Needed 200 times a year, this part closes the top of a robot's battery bay and carries the upper body. Take the centre line and the rear upright plate's back face as zero, in mm: two upright plates, 8 thick and 132 wide, stand on it at 0 to 8 and 128 to 136 forward, with M4 threads in their lower edges at −50, 0 and 50 across, and the shoulder drives can tip them with 440 N m. The bay reaches from −24 to 150 forward, and its side walls stand 202 apart, with M4 screws at −12, 30, 78 and 118 forward; two packs end 0.4 below, each with a sprung latch 24 wide and 3 high, 50.5 from the centre at −16 to −8; and a contactor, two fuses and a sensor, at −44, 46, 69 and 0 across, each take two M3 screws at 55 and 93 forward.

The tipping moment becomes 440 N m / 0.128 m = 3.4 kN, up on one upright plate and down on the other, and this shelf hands it to the side walls. An 8 mm plate of 7075-T6, milled on both sides, has room for M4 threads in its edges.

Grooves 1.5 mm deep place the upright plates, and screws from below draw them down with sunk heads. The windows stop 6 mm short of both grooves, so strips 38 and 28 mm wide run from wall to wall under the plates. Half of the 3.4 kN goes to each wall, and where the outer screws pull a strip up, 51 mm from the wall, it bears 1.72 kN × 51 mm = 88 N m. Through the screw holes the front strip has a section modulus of 217 mm³ and the rear one, with its latch recess, 250, which makes 400 and 350 MPa. 6061-T6 would yield at about 275, so the plate is 7075-T6, which yields at about 460 or more and leaves the front strip about an eighth in hand. The strips' bending should still be proved by a load test.

Under the contactor and fuses the plate is pocketed from below to 2.5 mm, but stays full where their screws bite. Two recesses, 3 mm deep in the underside, catch the packs' latches.

CAD program (FreeCAD, mm):

```python
"""Bay shelf, of aluminium 7075-T6, since 6061-T6 would yield under the upright plates. y runs forward, and y = 0 lies 30 in front of the rear upright plate's back face; z = 0 is the underside."""

import FreeCAD as App
import Part
from FreeCAD import Vector

PITCH = {2: 0.4, 2.5: 0.45, 3: 0.5, 4: 0.7, 5: 0.8, 6: 1, 8: 1.25}
CLEAR = {2: 2.4, 2.5: 2.9, 3: 3.4, 4: 4.5, 5: 5.5, 6: 6.6, 8: 9}
SINK = {3: 6.2, 4: 7.6, 5: 9.4, 6: 11}  # counterbores, each 0.2 deeper than the head is high
THREAD = {2: 4.5, 2.5: 6.5, 3: 7, 4: 9.5, 5: 11.5, 6: 12, 8: 15}  # usual depth of a blind thread
DECK_Y = (-62, 124)
GROOVE = 1.5  # plates stand in grooves this deep
WALL_X = 101
PLATE_T = 8
SHELF_SCREWS_Y = (-42, 0, 48, 88)
BULKHEAD_Y = 112
SHELF_POCKET_Y, SHELF_FLOOR = (31, 57), 2.5  # under contactor and fuses, between their screws
SPINE_Y = (-30, 98)
SPINE_SCREWS = (-50, 0, 50)
BATTERY_X = 50.5
CONTACTOR_AT = (-44, 44)
FUSE_AT = (46, 44)
SMALL_FUSE_AT = (69, 44)
IMU_AT = (0, 44)
X, Z = Vector(1, 0, 0), Vector(0, 0, 1)


def oblong(x0, x1, y0, y1, low, high, r=0):
    """A block between two heights, its upright edges rounded to r."""
    block = Part.makeBox(x1 - x0, y1 - y0, high - low, Vector(x0, y0, low))
    if r:
        block = block.makeFillet(r, [e for e in block.Edges if e.BoundBox.ZLength > 0.1])
    return block


def tapped(points, inward, m, depth=None):
    depth, core = depth or THREAD[m], (m - PITCH[m]) / 2
    end = depth + 2 * PITCH[m]
    cutters = []
    for p in points:
        cutters += [
            Part.makeCylinder(m / 2, depth, p, inward),
            Part.makeCylinder(core, end, p, inward),
            Part.makeCone(core, 0, 0.36 * core, p + inward * end, inward),
        ]
    return cutters


def counterbored(points, inward, m, depth):
    cutters = []
    for p in points:
        cutters += [
            Part.makeCylinder(SINK[m] / 2, m + 0.2, p, inward),
            Part.makeCylinder(CLEAR[m] / 2, depth, p, inward),
        ]
    return cutters


LATCH_Y = -46


def spine_screws():
    return [Vector(x, y + PLATE_T / 2, 0) for y in SPINE_Y for x in SPINE_SCREWS]


part = oblong(-WALL_X, WALL_X, DECK_Y[0] + 8, BULKHEAD_Y + PLATE_T, 0, PLATE_T, 5)
cutters = []
for y in SPINE_Y:
    cutters.append(oblong(-WALL_X, WALL_X, y - 0.05, y + PLATE_T + 0.05, PLATE_T - GROOVE, PLATE_T))
for side in (-1, 1):
    cutters.append(oblong(side * BATTERY_X - 16, side * BATTERY_X + 16, LATCH_Y, LATCH_Y + 9.2, 0, 3, 3.2))  # catches the battery's latch
    for y0, y1 in ((-16, 18), (69, 92)):
        cutters.append(oblong(side * 45 - 38, side * 45 + 38, y0, y1, 0, PLATE_T, 8))
    cutters.append(oblong(side * 45 - 38, side * 45 + 38, *SHELF_POCKET_Y, 0, PLATE_T - SHELF_FLOOR, 8))
    cutters += tapped([Vector(side * WALL_X, y, PLATE_T / 2) for y in SHELF_SCREWS_Y], X * -side, 4)
cutters += counterbored(spine_screws(), Z, 4, PLATE_T)
for x, y in (CONTACTOR_AT, FUSE_AT, SMALL_FUSE_AT, IMU_AT):
    for dy in (-19, 19):
        cutters.append(Part.makeCylinder(3 / 2, PLATE_T, Vector(x, y + dy, 0)))

result = part.cut(cutters).removeSplitter()
Part.show(result)
```
